This part stands on the floor, carries a robot arm and takes in its cables from behind. Datum: the floor under the arm's vertical axis; x forward, z up.

- Floor: four M16 anchors on a 308 mm square; 12 mm dowels at (-168, -126) and (168, 126).
- Fixed reducer output: 160 mm pilot, face at z 76, eight M12 threads on a 124 mm circle.
- Cable tube, from below through the centre: 62 mm pilot, 90 mm flange, four M5 on a 77 mm circle.
- Turning above: reducer case, radius 125 down to z 104 and 100 down to z 84; its bolt heads, radius up to 123, down to z 94; skirt, radius up to 143, down to z 126; rim, radius 188, from z 178.
- A turning block, 36 wide, radius 186 to 208, from z 151 up, stops at ±169.5° against a 25 × 100 pin with a 35 mm cap. The pin bends at 1,100 N m at its root, 31 below the block.
- Connector plate 182 × 116, at the back; M4 at (±83, ±50) and (0, ±51.5) from its middle; window in its gasket 150 × 86.
- Under the deck: M5 for the cable clamp at (-150, 30) and for the earth screw at (-128, -58).
- Zero: a 5 mm gauge pin enters the drum's rim from above at radius 174, 263° from x.
- Old grease leaves from under the reducer by an outlet with an M12 × 1.5 taper plug; four M12 eye bolts lift the foot.
- Loads: 2,700 N m tilting, 1,800 N m about the axis; in a crash that bends the pin, up to 1,100 / 0.031 × 0.199 = 7,100 N m about the axis.
- Splashes; 300 a year.

The part has to be stiff, hollow and full of seats at different heights. At 300 a year that suits a cored sand casting in ductile iron, milled on sole, deck and rim. A weldment would need many plates and a jig.

A 380 mm square foot, 22 thick, takes the anchors. Tilting is worst over a corner, and puts 2,700 / (√2 × 0.308) = 6.2 kN on one of them. A crash against the stop pin puts up to 7,100 / 0.42 = 17 kN on each dowel, 150 MPa in shear. A drum rises to z 176, 2 below the turning rim; its walls are 10 mm thick at the top, grow to 17 at the deck and are 14 below it. Inside it a deck carries the reducer, 16 thick under the output, so the M12 bolts go in from below. Four 7 mm holes drain the cup round it.

The cable housing behind the drum ends at z 147, 4 below the passing block. The stop pin stands in it at radius 199, sunk 46 into a thick socket. A well 64 wide gives it room to bend either way. Without a drain, splashes would stand in the well up to 27 mm deep and rust the pin, so a 6 mm hole at z 122 leads from it through the drum's wall into the cup. The hole's lowest point is 1 below the well's floor, so that the well empties. It is drilled from inside the drum, with an angle head. The housing's back leans 24°, so plugs point up from the floor.

CAD program (build123d, mm):

```python
"""Base."""

import math
from collections import namedtuple
from functools import cache
from build123d import *

STOCK = 3  # left on cast faces that are machined
DRAFT = 1.5
LEAD = 0.5  # lead-in chamfer
RING_LEAD, RING_LEAD_ANGLE = 2, 30  # the longer lead-in of a bore that an O-ring enters
PIN_GRIP = 0.02  # interference of a pin in the piece that keeps it
ZERO_D, ZERO_DEPTH = 5, 8  # each axis is at zero when a gauge pin enters a hole in both of its links
PITCH = {3: 0.5, 4: 0.7, 5: 0.8, 6: 1, 8: 1.25, 10: 1.5, 12: 1.75}
PLUG_PITCH = {8: 1, 12: 1.5}  # the fine threads of taper plugs, DIN 906
CLEAR = {3: 3.4, 4: 4.5, 5: 5.5, 6: 6.6, 8: 9, 10: 11, 12: 13.5}
COUNTERBORE = {3: 6.5, 4: 8, 5: 10, 6: 11, 8: 15, 10: 18}
Reducer = namedtuple("Reducer", "od flange pcd count screw back_d back front_d front out_d out out_pcd out_count out_screw ratio")
REDUCER_1 = Reducer(250, 22, 230, 10, 10, 200, 20, 200, 42, 160, 50, 124, 8, 12, 36.75)
REDUCER_2 = Reducer(222, 18, 203, 16, 8, 184, 28, 176, 42, 150, 47, 124, 16, 10, 121)
REDUCER_3 = Reducer(152, 16, 137, 16, 6, 122, 26, 122, 35, 108, 40, 78, 12, 10, 105)
FOOT, FOOT_H, FOOT_R = 380, 22, 38
ANCHOR, ANCHOR_D, ANCHOR_FACE = 308, 18, 36  # four M16 anchors
DOWELS, EYES = [(-168, -126), (168, 126)], (240, 336)  # two dowels, and four M12 threads for the eye bolts that it is lifted by
DRUM_R, DRUM_FOOT_R, DRUM_TOP, DRUM_WALL = 179, 183, 176, 10
PANEL_X, PANEL_TOP_X, PANEL_HALF = 161, 156, 106  # the flat on the drum's front
DECK_LOW, DECK_TOP, CARRIER_Z, DRAIN_R = 60, 80, 76, 135  # the deck that carries reducer 1
BOX_HALF, BOX_LOW, BOX_TOP, BOX_BACK, BOX_SLOPE, BOX_WALL = 109, 4, 147, -334, 24, 8  # connector housing
PLATE_W = 182
PLATE_H = 116
WINDOW_W, WINDOW_H = 150, 90
Stop = namedtuple("Stop", "d length cap_d cap_l")  # the pin, and the polyurethane cap on its end
MAIN_STOP = Stop(25, 100, 35, 28)
STOP_X, STOP_FLOOR, STOP_SUNK, STOP_WELL = 199, 120, 46, (30, 64, 12)  # the turret's block meets the cap 2.5 degrees outside the range; bending 35 degrees in its well, it takes up 660 J
STOP_SOCKET_L = STOP_SUNK + 12  # the boss under the well
OUTLET_1_Z, OUTLET_1_R = 68, 38  # the old grease leaves from under reducer 1
CLAMP_X = -150
CLAMP_LUG = 30
BASE_EARTH = (-128, -58)  # x, y of the earth screw under the deck
CABLE_TUBE_D = 60
CABLE_TUBE_PCD = 77
ZERO_1 = (174, 263)
X, Y, Z = Vector(1, 0, 0), Vector(0, 1, 0), Vector(0, 0, 1)
ON_FLOOR = (Align.CENTER, Align.CENTER, Align.MIN)
CENTRE = [(0, 0)]


def face(origin, out, x_dir=None):
    """A face through origin that looks toward out. Its x is the product's x, or z where it looks along x."""
    return Plane(origin, x_dir or (Z if abs(out.X) > 0.9 else X), out)


def polar(r, angle):
    return r * math.cos(math.radians(angle)), r * math.sin(math.radians(angle))


def ring(pcd, count, start=0.0):
    return [polar(pcd / 2, start + 360 * k / count) for k in range(count)]


def corners(a, b):
    return [(a / 2, b / 2), (-a / 2, b / 2), (-a / 2, -b / 2), (a / 2, -b / 2)]


Facing = namedtuple("Facing", "face at d over")  # a round flat, cleared up to `over` above the face
Recess = namedtuple("Recess", "face at size over")  # a flat with round corners (length, width, radius), cleared likewise
Bore = namedtuple("Bore", "face at d depth ring_lead", defaults=[0])  # a seat with a lead-in, a long one for an O-ring
Drilled = namedtuple("Drilled", "face at d depth through", defaults=[True])  # through a wall of that depth, or blind
Reamed = namedtuple("Reamed", "face at d depth through", defaults=[True])
Tapped = namedtuple("Tapped", "face at d depth through plug", defaults=[False, False])
Counterbored = namedtuple("Counterbored", "face at screw depth sink over", defaults=[0])
Countersunk = namedtuple("Countersunk", "face at screw depth")


def pitch_of(thread):
    return (PLUG_PITCH if thread.plug else PITCH)[thread.d]


def tap_drill(thread):
    return round((thread.d - pitch_of(thread)) * 20) / 20


def lead_in(bore):
    """Width and depth of the chamfer at a bore's mouth."""
    return (bore.ring_lead * math.tan(math.radians(RING_LEAD_ANGLE)), bore.ring_lead) if bore.ring_lead else (LEAD, LEAD)


def output_holes(r):
    """The threads of a reducer's output. On reducers 2 and 3 a dowel takes the place at the top."""
    if r in (REDUCER_2, REDUCER_3):
        return ring(r.out_pcd, r.out_count, 90)[1:]
    return ring(r.out_pcd, r.out_count, 22.5 if r == REDUCER_1 else 0)


def hollow_of(cut):
    """Half the section of what a feature takes away, as (radius, height over its face)."""
    if isinstance(cut, Facing):
        return [(cut.d / 2, cut.over), (cut.d / 2, 0)]
    if isinstance(cut, Bore):
        wide, deep = lead_in(cut)
        return [(cut.d / 2 + wide, 0), (cut.d / 2, -deep), (cut.d / 2, -cut.depth)]
    if isinstance(cut, Counterbored):
        head, shank = COUNTERBORE[cut.screw] / 2, CLEAR[cut.screw] / 2
        return [(head, cut.over), (head, -cut.sink), (shank, -cut.sink), (shank, -cut.depth)]
    if isinstance(cut, Countersunk):
        head, shank = 1.15 * cut.screw, CLEAR[cut.screw] / 2
        return [(head, 0), (shank, shank - head), (shank, -cut.depth)]
    if isinstance(cut, Tapped) and not cut.through:
        r, floor = tap_drill(cut) / 2, -cut.depth - 3 * pitch_of(cut)
        return [(cut.d / 2, 0), (cut.d / 2, -cut.depth), (r, -cut.depth), (r, floor), (0, floor - 0.6 * r)]
    if isinstance(cut, (Drilled, Reamed)) and not cut.through:
        return [(cut.d / 2, 0), (cut.d / 2, -cut.depth), (0, -cut.depth - 0.3 * cut.d)]
    return [(cut.d / 2, 0), (cut.d / 2, -cut.depth)]


def turned(outline, plane=Plane.XY):
    """The solid that an outline of (radius, height) sweeps about the plane's normal."""
    with BuildPart() as part:
        with BuildSketch(Plane(plane.origin, plane.x_dir, -plane.y_dir)):
            Polygon(*outline, align=None)
        revolve(axis=Axis(plane.origin, plane.z_dir))
    return part.part


def solid_round(side, plane=Plane.XY):
    """The same for an outline that closes on the axis."""
    return turned([(0, side[0][1]), *side, *([(0, side[-1][1])] if side[-1][0] else [])], plane)


def cutter(cut):
    if isinstance(cut, Recess):
        with BuildPart() as block:
            with BuildSketch():
                RectangleRounded(*cut.size)
            extrude(amount=cut.over)
        return block.part
    return solid_round(hollow_of(cut))


def machine(cuts):
    """Takes the features out of the piece that is being built."""
    for cut in cuts.values():
        tool = cutter(cut)
        add([tool.moved(cut.face.location * Pos(*point)) for point in cut.at], mode=Mode.SUBTRACT)


def side_outline(points, radii=None):
    """A polygon of (x, z) on the plane y = 0; radii rounds the corners with these numbers."""
    with BuildSketch(Plane.XZ) as outline:
        Polygon(*points, align=None)
        for k, r in (radii or {}).items():
            fillet(outline.vertices().sort_by_distance((*points[k], 0))[0], r)
    return outline.sketch


BOX_OUT = Vector(-math.cos(math.radians(BOX_SLOPE)), 0, math.sin(math.radians(BOX_SLOPE)))
BOX_MID = (BOX_TOP + FOOT_H) / 2 - 6


def box_back(z):
    return BOX_BACK + (z - BOX_LOW) * math.tan(math.radians(BOX_SLOPE))


BOX_FACE = Plane((box_back(BOX_MID), 0, BOX_MID), -Y, BOX_OUT).offset(-2)
PLATE_SCREWS = corners(PLATE_W - 16, PLATE_H - 16) + [(0, PLATE_H / 2 - 6.5), (0, 6.5 - PLATE_H / 2)]
DECK_UNDER = face((0, 0, DECK_LOW), -Z)
STOP_1_FACE = face((-STOP_X, 0, STOP_FLOOR), Z)
OUTLET_1_FACE = face((0, DRUM_FOOT_R - 1, OUTLET_1_Z), Y)
BASE_CUTS = {
    "sole": Facing(face((0, 0, 0), -Z), CENTRE, 1.6 * FOOT, STOCK),
    "sole drain": Recess(face((0, DRUM_R, 4), -Z), CENTRE, (20, 50, 8.5), 4),
    "deck underside": Facing(DECK_UNDER, CENTRE, 156, STOCK),
    "cable tube seat": Bore(DECK_UNDER, CENTRE, CABLE_TUBE_D + 2, CARRIER_Z - DECK_LOW, RING_LEAD),
    "cable tube threads": Tapped(DECK_UNDER, ring(CABLE_TUBE_PCD, 4, 45), 5, 9),
    "drains": Drilled(face((0, 0, DECK_TOP - 4), Z), ring(2 * DRAIN_R, 4, 45), 7, DECK_TOP - DECK_LOW - 8),
    "clamp face": Facing(DECK_UNDER, [(CLAMP_X, -CLAMP_LUG)], 24, STOCK),
    "clamp thread": Tapped(DECK_UNDER, [(CLAMP_X, -CLAMP_LUG)], 5, 9.5),
    "earth face": Facing(DECK_UNDER, [(BASE_EARTH[0], -BASE_EARTH[1])], 24, STOCK),
    "earth thread": Tapped(DECK_UNDER, [(BASE_EARTH[0], -BASE_EARTH[1])], 5, 9),
    "rim": Facing(face((0, 0, DRUM_TOP), Z), CENTRE, 2 * DRUM_FOOT_R + 10, STOCK),
    "deck": Facing(face((0, 0, DECK_TOP), Z), CENTRE, 190, STOCK),
    "carrier seat": Bore(face((0, 0, DECK_TOP), Z), CENTRE, REDUCER_1.out_d, DECK_TOP - CARRIER_Z),
    "carrier bolts": Drilled(DECK_UNDER, output_holes(REDUCER_1), CLEAR[12], CARRIER_Z - DECK_LOW),
    "anchor faces": Facing(face((0, 0, FOOT_H - 2), Z), corners(ANCHOR, ANCHOR), ANCHOR_FACE, 2),
    "anchors": Drilled(face((0, 0, FOOT_H), Z), corners(ANCHOR, ANCHOR), ANCHOR_D, FOOT_H),
    "dowels": Reamed(face((0, 0, FOOT_H), Z), DOWELS, 12, FOOT_H),
    "datum notch": Drilled(face((0, 0, FOOT_H), Z), [(FOOT / 2 - 1, 0)], 8, FOOT_H),
    "eye threads": Tapped(face((0, 0, FOOT_H), Z), corners(*EYES), 12, FOOT_H, True),
    "stop pin": Reamed(STOP_1_FACE, CENTRE, MAIN_STOP.d - PIN_GRIP, STOP_SUNK, False),
    "stop drain": Drilled(face((DRUM_WALL - DRUM_R + 4, 0, STOP_FLOOR + 2), X), CENTRE, 6, 20),  # from the cup into the stop pin's well, 1 below its floor
    "zero hole": Reamed(face((0, 0, DRUM_TOP), Z), [polar(*ZERO_1)], ZERO_D, ZERO_DEPTH, False),
    "outlet 1 way": Drilled(OUTLET_1_FACE, CENTRE, 12 - PLUG_PITCH[12], DRUM_FOOT_R - OUTLET_1_R - 4, False),
    "outlet 1": Tapped(OUTLET_1_FACE, CENTRE, 12, 20, plug=True),
    "outlet 1 mouth": Drilled(face((0, OUTLET_1_R, CARRIER_Z), Z), CENTRE, 8, CARRIER_Z - OUTLET_1_Z, False),
    "plate seat": Recess(BOX_FACE, CENTRE, (PLATE_W + 3, PLATE_H + 3, 8.5), STOCK),
    "plate threads": Tapped(BOX_FACE, PLATE_SCREWS, 4, 7),
}


@cache
def base_outside():
    top = DRUM_TOP + STOCK
    with BuildPart() as box:  # connector housing
        for z, half in ((BOX_LOW, BOX_HALF + 0.5), (BOX_TOP, BOX_HALF - 3.5)):
            with BuildSketch(Plane.XY.offset(z)):
                with Locations(((box_back(z) - 120) / 2, 0)):
                    Rectangle(-120 - box_back(z), 2 * half)
        loft(ruled=True)
        fillet([e for e in box.edges() if e.center().Z > BOX_LOW + 1 and e.center().X < -121], 12)
    with BuildPart() as drum:
        add(solid_round([(DRUM_FOOT_R + 4, FOOT_H), (DRUM_FOOT_R + 1, FOOT_H + 1.5), (DRUM_FOOT_R, FOOT_H + 5), (DRUM_R, top)]))
        for z, half, back in ((FOOT_H, PANEL_HALF, 138), (DRUM_TOP - 8, PANEL_HALF - 24, 110)):  # buttresses beside the flat
            with BuildSketch(Plane.XY.offset(z)):
                Polygon((PANEL_X + 3, -half + 3), (PANEL_X + 3, half - 3), (PANEL_X - 40, back), (PANEL_X - 70, back - 8), (PANEL_X - 70, 8 - back), (PANEL_X - 40, -back), align=None)
        loft(ruled=True)
        extrude(side_outline([(PANEL_X, FOOT_H), (FOOT, FOOT_H), (FOOT, top), (PANEL_TOP_X, top)]), FOOT, both=True, mode=Mode.SUBTRACT)
    with BuildPart() as base:
        with BuildSketch(Plane.XY.offset(FOOT_H)):
            RectangleRounded(FOOT - 1.2, FOOT - 1.2, FOOT_R)
        extrude(amount=-FOOT_H - STOCK, taper=-DRAFT)
        add([drum.part, box.part])
        with BuildSketch(STOP_1_FACE):  # the well of the stop pin
            RectangleRounded(*STOP_WELL)
        extrude(amount=BOX_TOP - STOP_FLOOR, taper=-DRAFT, mode=Mode.SUBTRACT)
        add(drum_room(DECK_TOP - 4, top, 4), mode=Mode.SUBTRACT)  # the cup in which reducer 1 stands
        add(solid_round([(104, DECK_TOP - 5), (92, DECK_TOP + STOCK)]))
    return base.part


def drum_room(z0, z1, draft):
    """The room inside the drum between two heights; its end at z0, on the deck's side, has a round corner and is `draft` smaller."""
    r = DRUM_R - DRUM_WALL
    with BuildPart() as room:
        add(solid_round([(r - draft, z0), (r, z1)]))
        extrude(side_outline([(PANEL_TOP_X - DRUM_WALL - draft, z0), (FOOT, z0), (FOOT, z1), (PANEL_TOP_X - DRUM_WALL, z1)]), FOOT, both=True, mode=Mode.SUBTRACT)
        fillet(room.faces().sort_by_distance((0, 0, z0))[0].edges(), 6)
    return room.part


@cache
def base_room():
    """Under the deck and inside the connector housing."""
    low, high, wall = BOX_LOW + BOX_WALL, BOX_TOP - 12, BOX_WALL + 3
    with BuildPart() as room:
        add(drum_room(DECK_LOW + 4, -STOCK, 1))
        add(solid_round([(88, DECK_LOW + 5), (76, DECK_LOW - STOCK)]), mode=Mode.SUBTRACT)
        for point, r in (((CLAMP_X, CLAMP_LUG), 10), (BASE_EARTH, 6)):
            add(solid_round([(r + 1, DECK_LOW + 5), (r, DECK_LOW - STOCK)]).moved(Pos(*point)), mode=Mode.SUBTRACT)
        with Locations((0, DRUM_R / 2 + 36, OUTLET_1_Z)):  # rib round the grease outlet
            Box(22, DRUM_R - 72, 2 * (OUTLET_1_Z - DECK_LOW + STOCK), mode=Mode.SUBTRACT)
        add(solid_round([(CABLE_TUBE_D / 2 - 2, DECK_LOW - 10), (CABLE_TUBE_D / 2 - 2, DECK_TOP + STOCK)]))
        outline = side_outline([(box_back(low) + wall + 3, low), (-DRUM_FOOT_R - 2, low), (-DRUM_FOOT_R - 2, high), (box_back(high) + wall + 3, high)], {0: 4, 2: 4, 3: 4})
        with BuildPart():  # inside the connector housing
            extrude(outline, BOX_HALF - wall, both=True)
            with Locations((-DRUM_FOOT_R + 20, 0, (low + high) / 2)):
                Box(60, 2 * (BOX_HALF - wall), high - low)
            Cylinder(DRUM_FOOT_R - 2, DRUM_TOP, align=ON_FLOOR, mode=Mode.SUBTRACT)
            with BuildSketch(STOP_1_FACE.offset(-BOX_WALL)):  # walls of the stop pin's well, and its socket
                with Locations((BOX_WALL, 0)):
                    RectangleRounded(STOP_WELL[0] + 4 * BOX_WALL, STOP_WELL[1] + 2 * BOX_WALL, STOP_WELL[2] + BOX_WALL)
            extrude(amount=BOX_TOP - STOP_FLOOR, mode=Mode.SUBTRACT)
            add(solid_round([(MAIN_STOP.d / 2 + 9, 0), (MAIN_STOP.d / 2 + 9, -STOP_SOCKET_L)], STOP_1_FACE), mode=Mode.SUBTRACT)
        with BuildSketch(Plane.YZ.offset(-DRUM_FOOT_R - 15)):  # the cables' way through the drum
            with Locations((0, (low + DECK_LOW) / 2 + 1)):
                RectangleRounded(100, DECK_LOW - low - 4, 12)
        extrude(amount=50)
        with BuildSketch(BOX_FACE.offset(STOCK)):
            RectangleRounded(WINDOW_W, WINDOW_H - 4, 10)
        extrude(amount=-21)
    return room.part


with BuildPart() as base:
    add(base_outside())
    add(base_room(), mode=Mode.SUBTRACT)
    machine(BASE_CUTS)

result = base.part
```
